Two camera pods, one each side of a robot's head, tilt together on this shaft. From the head's middle, bearings of 20 × 42 × 12 lie between 68 and 80 on both sides. Each pod's flange has a 20 mm bore from 80 to 109, a 5 × 5 × 14 key and a set screw with a 4 mm point at 99. On the positive side, a code ring and a worm wheel, both of 25 mm bore, fill 17 to 65; the wheel has a 5 mm keyway. The pods' leads, with plugs of 8.8 × 5.7, must run inside from both ends and come out between the middle and −44, turning ±90°. The wheel gives 12 N m, and a 200 N push can hit one pod 176 out. 120 a year.

The plugs decide the bore: 8.8 × 5.7 is 10.5 mm across its corners, so 12 mm passes them. A slot of 10 × 44 lets them out beside the wheel. The slot's edges, inside and out, and the bore's ends are rounded by 0.5 mm. Left sharp, the slot would chafe the leads as the pods tilt; the bore's ends turn with the leads, but would scrape them as they are drawn through and press into them where they bend.

The push bends the shaft most where a pod's keyway and the set screw's hole meet: 200 × 77 mm = 15 N m on about 470 mm³, or 33 MPa. Stainless 303 bears that easily, turns well and needs no coating on ground seats.

It is turned from solid 30 mm bar and gun-drilled, as hollow bar of that size isn't stocked with so small a bore. It is 218 mm long: 20 mm at the ends and 25 mm between, with shoulders at ±67.85 that leave the bearings 0.15 mm of end play each. A 29 mm collar at 17 and a circlip groove at 65 hold ring and wheel.

The keyways are only 3 mm deep, which leaves 1 mm over the bore at the ends. Opposite them, 4.1 mm holes take the set screws' points, so a pod can't slide off. The seats are ground in line.

The part in CadQuery (millimetres):

```python
"""Tilt shaft."""

import cadquery as cq

EDGE = 0.5  # lead-in on turned ends and seats


def both(v, about=0):
    return about - v, about + v


WHEEL_W = 10
WHEEL_HUB = (40, 18)
WHEEL_BORE = 25
WHEEL_KEY = (5, 5, 20, 3)
RING_H = 20
TILT_WHEEL_Y, TILT_BEARING, TILT_BORE = 42, (20, 42, 12), 12  # 6004-2RS; the bore passes the pods' plugs, of which the widest, a 6-way JST GH, is 8.8 x 5.7
TILT_FACE = 80
TILT_SHOULDER = TILT_FACE - TILT_BEARING[2] - 0.15  # end float, so that the caps never pinch the bearings
POD_Y = 176
POD = 140
POD_INNER = POD_Y - POD / 2
TRUNNION_T = 14
TRUNNION_SPIGOT = (30, 3)
TRUNNION_KEY = (5, 5, 14, 3)
DOG = (4, 3)  # the set screw's point, in a hole of the shaft


def stepped(z, rows, edge=EDGE):
    """(radius, z) along a turned outside from z through rows of (diameter, up to z), with its outer corners broken."""
    out = []
    for k, (d, end) in enumerate(rows):
        first, last = (not 0 <= j < len(rows) or d - rows[j][0] > 2 * edge for j in (k - 1, k + 1))
        out += [(d / 2 - edge, z), (d / 2, z + edge)] if first else [(d / 2, z)]
        out += [(d / 2, end - edge), (d / 2 - edge, end)] if last else [(d / 2, end)]
        z = end
    return out


def keyway(d, key, z):
    """The cutter for a key that lies on a shaft along z: on its +x side."""
    return cq.Workplane("YZ", origin=(d / 2 - key[3], 0, z)).slot2D(key[2], key[0], 90).extrude(key[1])


TILT_END = POD_INNER + TRUNNION_SPIGOT[1]
TILT_RING_Y = TILT_WHEEL_Y - WHEEL_W / 2 - RING_H
TILT_CLIP = (23.9, TILT_WHEEL_Y + WHEEL_W / 2 + WHEEL_HUB[1], 1.3)  # DIN 471
TILT_KEYS = [(WHEEL_BORE, WHEEL_KEY, TILT_WHEEL_Y + WHEEL_HUB[1] / 2)] + [(TILT_BEARING[0], TRUNNION_KEY, y) for y in both(TILT_END - 9)]
DOG_HOLES, DOG_HOLE = [(0, y) for y in both(POD_INNER - TRUNNION_T / 2)], DOG[0] + 0.1
TILT_PORT = (10, 44, -22)  # where the pods' cables leave: width, length, middle
LEAD_R = 0.5  # rounds the edges that the cables touch: the slot's, inside and out, and the bore's ends
TILT_SHAFT_OUTSIDE = stepped(-TILT_END, [(TILT_BEARING[0], -TILT_SHOULDER), (WHEEL_BORE, TILT_RING_Y - 6), (29, TILT_RING_Y), (WHEEL_BORE, TILT_SHOULDER), (TILT_BEARING[0], TILT_END)])


def make_tilt_shaft():
    shaft = (
        cq.Workplane("YZ")  # the faces' seams lie on +y, clear of the slot's rounded rims
        .polyline(TILT_SHAFT_OUTSIDE + [(TILT_BORE / 2, TILT_END), (TILT_BORE / 2, -TILT_END)])
        .close()
        .revolve(360, (0, 0), (0, 1))
    )
    clip = (
        cq.Workplane("XY", origin=(0, 0, TILT_CLIP[1]))
        .circle((WHEEL_BORE + 1) / 2)
        .circle(TILT_CLIP[0] / 2)
        .extrude(TILT_CLIP[2])
    )
    shaft = shaft.cut(clip)
    for seat in TILT_KEYS:
        shaft = shaft.cut(keyway(*seat))

    port = cq.Workplane("YZ", origin=(0, 0, TILT_PORT[2])).slot2D(TILT_PORT[1], TILT_PORT[0], 90).extrude(WHEEL_BORE)
    shaft = shaft.cut(port)

    rims = shaft.edges("not |X").filter(  # not the edges that run through the wall
        lambda e: e.Center().x > 1 and abs(e.Center().z - TILT_PORT[2]) < TILT_PORT[1] / 2 + 1
    )
    ends = shaft.edges("%CIRCLE").filter(lambda e: abs(e.radius() - TILT_BORE / 2) < 0.01)
    shaft = shaft.newObject(rims.vals() + ends.vals()).fillet(LEAD_R)

    dogs = cq.Workplane("YZ").pushPoints(DOG_HOLES).circle(DOG_HOLE / 2).extrude(-TILT_BEARING[0])
    return shaft.cut(dogs)


result = make_tilt_shaft()
```
